Two end plates of a small lift are joined by a base along one edge. This part joins them on the other side and keeps them parallel.

- The plates' inner faces are 90 mm apart. Each has a reamed blind socket, 7 mm in diameter and 2 deep, in 6061-T6 aluminium.
- An M4 screw comes through each socket's floor by a 4.3 mm hole and reaches 8 to 8.5 mm into the part. Tightened, it pulls 2.9 kN.
- A moving bracket passes along the part, leaving a tunnel 9 mm wide and 8 high, centred on it.
- The first screw is tightened before the second plate is fitted, and the part mustn't turn.
- Dry indoor air, 300 a year.

Length is what matters: 90 plus two sockets of 2 gives 94 mm, so both ends bottom just as the plates stand parallel. I turn it from 7 mm bar in 303, which cuts cleanly and needs no plating.

The last 3 mm at each end is reduced to 6.9, so it slips into the reamed socket. With a 0.3 chamfer, the ring that presses on the socket floor runs from 4.3 to 6.3 mm, 16.7 mm². At 2.9 kN that is 174 MPa, which 6061-T6 stands; a larger chamfer would eat into it.

Each end is tapped M4, 10 deep, for the 8.5 mm of screw. Two flats at mid length, 6 across and 8 long, take a spanner while the screws are tightened. At 7 mm the rod clears the tunnel by 0.5 above and below and 1 at each side.

The part in CadQuery (millimetres):

```python
"""Tie rod. Origin: the middle of one end."""

import cadquery as cq

PITCH = {2.5: 0.45, 3: 0.5, 4: 0.7}
CORE = {2.5: 2.05, 3: 2.5, 4: 3.3}
RUN_OUT = 2  # pitches of drilled hole under a blind thread
LEAD_IN = 0.3
FRAME_L = 115
NEAR_T, FAR_T = 15, 10
FAR_X = FRAME_L - FAR_T
BASE_L = FAR_X - NEAR_T
TIE_D = 7
TIE_SEAT = 2
TIE_PLAY = 0.1
TIE_SPIGOT_L = 3
TIE_THREAD = 10
TIE_FLATS, TIE_FLATS_L = 6, 8  # for a spanner, under the bracket's foot
TIE_L = BASE_L + 2 * TIE_SEAT


def drill_depth(d, thread, run_out=RUN_OUT):
    return thread + run_out * PITCH[d]


def across_x(x):
    """Workplane with y to the right and z up."""
    return cq.Workplane("YZ", origin=(x, 0, 0))


def tapped_hole(body, face, d, thread, run_out=RUN_OUT):
    """Blind thread in the middle of an end face."""
    body = body.faces(face).workplane().hole(d, thread)
    return body.faces(face).workplane().hole(CORE[d], drill_depth(d, thread, run_out))


rod = (
    across_x(0)
    .circle((TIE_D - TIE_PLAY) / 2)
    .extrude(TIE_L)
    .edges("%CIRCLE")
    .chamfer(LEAD_IN)
)
rod = rod.union(
    across_x(TIE_SPIGOT_L).circle(TIE_D / 2).extrude(TIE_L - 2 * TIE_SPIGOT_L)
)
rod = rod.cut(
    across_x(TIE_L / 2)
    .rarray(1, TIE_D, 1, 2)
    .rect(TIE_D + 1, TIE_D - TIE_FLATS)
    .extrude(TIE_FLATS_L / 2, both=True)
)
rod = tapped_hole(rod, "<X", 4, TIE_THREAD)
rod = tapped_hole(rod, ">X", 4, TIE_THREAD)

result = rod
```
